Holds a gearmotor under the deck of a welding carriage and supports the free end of its pinion. 400 a year. Datum: centre of the motor's face; x along the shaft, y toward the axle, z up, in mm.

- Motor: pilot 20 × 2, four M3 on a 28 circle at 45°. It is fitted after the pinion.
- Pinion: 24 across at x 15 to 24, hub from x 8.5. Its bearing, 21 × 5, is pressed on beforehand and sits at x 24.5 to 29.5; together they are 21 long.
- Deck rib: underside at z 26, M4 threads at x 17.5, y ±17.
- Driven gear on an axis at y 33, z 0: 46 across at x 15.5 to 23.5, then 24 across to x 26.8.
- Floor at z −26, side wall at x 31.
- Tooth load: 433 N at peak, 72 % of it on the bearing.

If pilot and bearing are out of line, the pinion's shaft bends at every turn. So this is one yoke, milled from 6061, with pilot and bearing seat bored in a single set-up.

The motor's cheek is 3 thick. The outer one is 5, as wide as its bearing, which takes 0.72 × 433 = 312 N. Between them the gap is 21.5, so the 21 mm pinion and bearing go in from below and then slide into the seat.

The motor's screw holes run on through the outer cheek. The screws go in through the gap, and a key reaches them from outside. This is done before the yoke goes under the deck, where the side wall stands only 1.5 from the outer cheek.

The foot is 4.5 thick and 45 wide, with countersunk holes, and clears the gear's tips by 0.9. Below it the cheeks taper to 31, which lets the gear's boss pass by 2. They end at z −18, well above the floor.

CAD program (CadQuery, mm):

```python
"""Motor bracket. A yoke round the pinion, with the motor's pilot and the outer bearing in line; a key reaches the motor's screws through its cheek. Origin: the middle of the motor's face; x runs toward the motor here, so the brief's x values are negative."""

import cadquery as cq

CLEAR = {3: 3.4, 4: 4.5, 5: 5.5, 6: 6.6, 8: 8.5}  # clearance drills
SINK = 2.24  # countersink for ISO 10642, in diameters
PLATE = 19.2  # top of the work plate, on which the tyres run; like DECK, CEILING, RIB_Z and AXLE_Z it is a height in the carriage, not from the motor's face
DECK = PLATE + 71
DECK_T = 4.5
CEILING = DECK - DECK_T
PORT_X = 52.5
RIB_XS = (-PORT_X, 8, 35, PORT_X)
RIB_Z = CEILING - 7
TYRE_BORE, TYRE_CORD = 55, 6  # a 52 x 6 ring as it sits stretched in its groove; its cord is drawn unthinned
AXLE_Z = PLATE + TYRE_BORE / 2 + TYRE_CORD
PINION_X = -59
STEADY_D = 21
STEADY_W = 5
STEADY_GAP = 0.5
MOTOR_PILOT = 20
MOTOR_PCD = 28
MOTOR_X = -35
BRACKET_T, BRACKET_FOOT, BRACKET_W, BRACKET_PITCH = 3, 4.5, 45, 34
BRACKET_LOW, BRACKET_LOW_W, BRACKET_R = 18, 31, 10

PINION_END = -STEADY_GAP - STEADY_W
BRACKET_TOP, BRACKET_HOLE_X, BRACKET_L = RIB_Z - AXLE_Z, RIB_XS[0] - MOTOR_X, MOTOR_X - PINION_X - PINION_END
BRACKET_UNDER = BRACKET_TOP - BRACKET_FOOT
BRACKET_PROFILE = [(-BRACKET_W / 2, BRACKET_TOP), (-BRACKET_W / 2, BRACKET_UNDER), (-BRACKET_LOW_W / 2, -BRACKET_LOW),
                   (BRACKET_LOW_W / 2, -BRACKET_LOW), (BRACKET_W / 2, BRACKET_UNDER), (BRACKET_W / 2, BRACKET_TOP)]

motor_face = cq.Workplane("YZ")
steady_face = cq.Workplane("YZ", origin=(STEADY_W - BRACKET_L, 0, 0))
foot_face = cq.Workplane("YX", origin=(BRACKET_HOLE_X, 0, BRACKET_UNDER))

gap = cq.Workplane("XY", origin=(STEADY_W - BRACKET_L, 0, -BRACKET_LOW)).box(
    BRACKET_L - BRACKET_T - STEADY_W, BRACKET_W, BRACKET_UNDER + BRACKET_LOW, centered=(False, True, False)
)

bracket = (
    cq.Workplane("YZ")
    .polyline(BRACKET_PROFILE)
    .close()
    .extrude(-BRACKET_L)
    .edges("|X")
    .edges("<Z")
    .fillet(BRACKET_R)
    .cut(gap)
)
bracket = bracket.copyWorkplane(motor_face).hole(MOTOR_PILOT, BRACKET_T)
bracket = bracket.copyWorkplane(steady_face).hole(STEADY_D, STEADY_W)
bracket = bracket.copyWorkplane(motor_face).polarArray(MOTOR_PCD / 2, 45, 360, 4).hole(CLEAR[3], BRACKET_L)
bracket = (
    bracket.copyWorkplane(foot_face)
    .pushPoints([(k * BRACKET_PITCH / 2, 0) for k in (-1, 1)])
    .cskHole(CLEAR[4], SINK * 4, 90, BRACKET_FOOT)
)

result = bracket
```
